- An arm that holds a removable mouthpiece in front of a medical robot's head.
- Datum: ends of four M4 pillars, tapped 12 mm deep, in a vertical plane. They stand 23 mm to each side of the middle and 13.5 mm above and below it. They come through the head's cover, whose face around them lies 1 to 2.5 mm behind their ends, closest at the bottom.
- Mouthpiece: has a square socket of 9.3 mm, 16.5 mm deep, with 5 mm windows in its left and right sides from 11.8 mm inwards. The socket's mouth is 151 mm ahead of the datum and 28 mm above the pattern's middle.
- It clicks on, can't turn, and pulls off by hand for disinfection.
- A moving instrument passes above: stay under 20 mm over the socket's axis.
- Load: 50 N down, 37 mm beyond the socket's mouth.
- Wiped with alcohol between patients; no crevices that hold dirt.
- 10 a year.

A tapering arm with a springy end, ten times a year, is a good case for powder-printed PA12. It needs no mould, and the nylon bears the snap's bending. It is smoothed and painted so that it wipes clean.

From a 5 mm flange the body tapers from 30 × 64 mm to 15 × 14 mm, deep where the load's lever is longest. Its top stays within 6 mm of the socket's axis, so the instrument passes freely.

The flange stands 1 to 2.5 mm off the head's cover, and an open gap there would hold dirt that no wipe reaches. So a bead of neutral-cure silicone sealant fills it all round when the arm is fitted, and is smoothed into the corner so that it wipes clean. To take the arm off, the bead is cut; a new one is laid when it goes back on.

An 11 mm round stem, 27 mm long, follows. Its root is the weakest place: 50 N at 64 mm on 131 mm³ is 24 MPa, about half of what PA12 bears.

The peg is 9 mm square, so the mouthpiece can't turn. A 4 mm slot splits it into two prongs with a 0.5 mm bead on each, which click into the windows. The beads slope both ways, so a straight pull frees them. Passing the socket strains the prongs about 1.5 %. The pull-off force is still to be tested.

The part in FreeCAD (millimetres):

```python
"""Ring support. Stands on four pillars that pass through the head's cover. Origin at its back face, on the socket's axis, 28 above the middle of the pillars; -X points ahead."""

import math

import FreeCAD as App
import Part
from FreeCAD import Vector

X = Vector(1, 0, 0)
SIDES = (-1, 1)
CLEAR = {1.6: 1.8, 2: 2.4, 3: 3.4, 4: 4.5, 5: 5.5, 6: 6.6, 8: 9, 12: 13}


def corners(x, y, cx=0, cy=0):
    return [(cx + i * x, cy + j * y) for i in SIDES for j in SIDES]


DECK_X = (-240, 318)
BULKHEAD_T = 16
BULKHEAD_X = DECK_X[0] - BULKHEAD_T
STEM_Z = 989
STEM_X = -447
STEM_D = 11
PEG_W = 9
PEG_R = 1
PEG_L = 16
PEG_SLOT = (4, 13)
CATCH_AT = 12.5
CATCH_H = 0.5
CATCH_W = 4
SUPPORT_ROOT, SUPPORT_Z, SUPPORT_TIP_X, SUPPORT_FLANGE = (30, 64), 961, -420, 5
SUPPORT_SCREWS = corners(23, 13.5, 0, SUPPORT_Z)
SUPPORT_PILLAR = 40
SUPPORT_X = BULKHEAD_X - SUPPORT_PILLAR


def mirrored(half):
    """A closed outline from its +y half."""
    return [*half, *[(a, -b) for a, b in reversed(half)]]


def rounded_rectangle(x, z, width, height, radius):
    """A wire across the X axis, centred at y = 0 and the given z."""
    arcs = []
    for n, (i, j) in enumerate([(1, 1), (-1, 1), (-1, -1), (1, -1)]):
        centre = Vector(x, i * (width / 2 - radius), z + j * (height / 2 - radius))
        angles = [math.radians(90 * n + a) for a in (0, 45, 90)]
        arcs.append(Part.Arc(*[centre + Vector(0, radius * math.cos(a), radius * math.sin(a)) for a in angles]))
    edges = []
    for arc, following in zip(arcs, arcs[1:] + arcs[:1]):
        edges += [arc.toShape(), Part.LineSegment(arc.EndPoint, following.StartPoint).toShape()]
    return Part.Wire(edges)


CATCH_RAMP = 2 * CATCH_H

tip, stem = SUPPORT_TIP_X - SUPPORT_X, STEM_X - SUPPORT_X
middle = SUPPORT_Z - STEM_Z

# when fitted, its edge is sealed to the head's cover all round with silicone
flange = Part.Face(
    rounded_rectangle(0, middle, SUPPORT_SCREWS[-1][0] * 2 + 12, SUPPORT_ROOT[1] + 4, 12)
).extrude(-X * SUPPORT_FLANGE)

arm = Part.makeLoft(
    [rounded_rectangle(-SUPPORT_FLANGE, middle, *SUPPORT_ROOT, 10), rounded_rectangle(tip, -1, 15, 14, 6.5)],
    True,
)
rod = Part.makeCylinder(STEM_D / 2, tip - stem, Vector(tip, 0, 0), -X)

peg_end = stem - PEG_L
peg = Part.Face(rounded_rectangle(stem, 0, PEG_W, PEG_W, PEG_R)).extrude(-X * PEG_L)
peg = peg.makeChamfer(0.6, [e for e in peg.Edges if abs(e.CenterOfMass.x - peg_end) < 0.001])

# a bead on each prong, with 27 degree ramps both ways
bead = stem - CATCH_AT
half = [(bead + CATCH_RAMP, PEG_W / 2), (bead, PEG_W / 2 + CATCH_H), (bead - CATCH_RAMP, PEG_W / 2)]
points = [Vector(x, y, -CATCH_W / 2) for x, y in mirrored(half)]
catch = Part.Face(Part.makePolygon(points + points[:1])).extrude(Vector(0, 0, CATCH_W))

support = flange.multiFuse([arm, rod, peg, catch]).removeSplitter()

r = PEG_SLOT[0] / 2
slot_end = peg_end + PEG_SLOT[1]
a = Vector(peg_end - r, -r, -PEG_W)
b = Vector(slot_end - r, -r, -PEG_W)
c = Vector(slot_end - r, r, -PEG_W)
d = Vector(peg_end - r, r, -PEG_W)
slot = Part.Face(Part.Wire([
    Part.LineSegment(a, b).toShape(),
    Part.Arc(b, Vector(slot_end, 0, -PEG_W), c).toShape(),
    Part.LineSegment(c, d).toShape(),
    Part.LineSegment(d, a).toShape(),
])).extrude(Vector(0, 0, 2 * PEG_W))

holes = [
    Part.makeCylinder(CLEAR[4] / 2, SUPPORT_FLANGE, Vector(0, y, z - STEM_Z), -X)
    for y, z in SUPPORT_SCREWS
]
support = support.cut([slot, *holes]).removeSplitter()

result = support
Part.show(result)
```
